Each door of a rustic cabinet is kept shut by a small catch that the user turns by hand. It pivots on the fixed upright beside the door. Two per cabinet, 200 a year.

Distances are from the pivot's axis:
- The door's edge is 20 mm away. Upright and door are flush at the front.
- The upright's face runs 17 mm toward the door and 40 mm away from it.
- The pivot is a 3.9 mm pan-head screw, with a 12 mm washer and a spring washer under its head.
- Shut, the catch covers at least 15 mm of the door. Turned through 90°, it clears the door completely.
- It should stay on the door's frame, which ends 100 mm away.
- A child's pull on the door pushes the catch forward with 135 N at the door's edge.
- The door may stand slightly proud in damp weather, and the catch must still ride onto it.

The catch is a flat finger of maple, routed to shape with the grain along it. Maple is hard enough to rub on a door edge for years and needs no tooling at this number.

It reaches 52 mm from the pivot, so it covers 32 mm of the door when level and still catches when turned only partly. It is 18 mm wide: upright, its side is 9 mm from the axis and clears the door by 11. The last 30 mm taper to 6 mm, which shows which way it points.

At 10 mm thick, the stress beside the 4.2 mm pivot hole is 135 × 20 / (13.8 × 10² / 6) = 11.7 MPa, low for maple. The heel is short, about 8 mm to where it bears, so the screw is levered with 135 × 28 / 8 = 473 N. I accept that to keep the catch small.

The edges are rounded 1 mm all round, and the lower round lets it climb onto a door that stands proud.

The part in FreeCAD (millimetres):

```python
"""Turn button."""

import FreeCAD as App
import Part
from FreeCAD import Vector

EASE = 2
BUTTON_REACH, BUTTON_WIDE, BUTTON_TIP, BUTTON_TAPER = 52, 18, 6, 30
BUTTON_THICK, BUTTON_EDGE = 10, 1
BUTTON_HOLE = 4.2


def is_level(edge):
    return abs(edge.Vertexes[0].Z - edge.Vertexes[-1].Z) < 1e-6


half, waist = BUTTON_WIDE / 2, BUTTON_REACH - BUTTON_TAPER
outline = Part.makePolygon([
    Vector(-half, -half, 0),
    Vector(waist, -half, 0),
    Vector(BUTTON_REACH, -BUTTON_TIP / 2, 0),
    Vector(BUTTON_REACH, BUTTON_TIP / 2, 0),
    Vector(waist, half, 0),
    Vector(-half, half, 0),
    Vector(-half, -half, 0),
])
button = Part.Face(outline).extrude(Vector(0, 0, BUTTON_THICK))
button = button.makeFillet(EASE, [e for e in button.Edges if not is_level(e)])
# the lower round leads onto the door
button = button.makeFillet(BUTTON_EDGE, [e for e in button.Edges if is_level(e)])
button = button.cut(Part.makeCylinder(BUTTON_HOLE / 2, BUTTON_THICK + 2, Vector(0, 0, -1)))

result = button
Part.show(result)
```
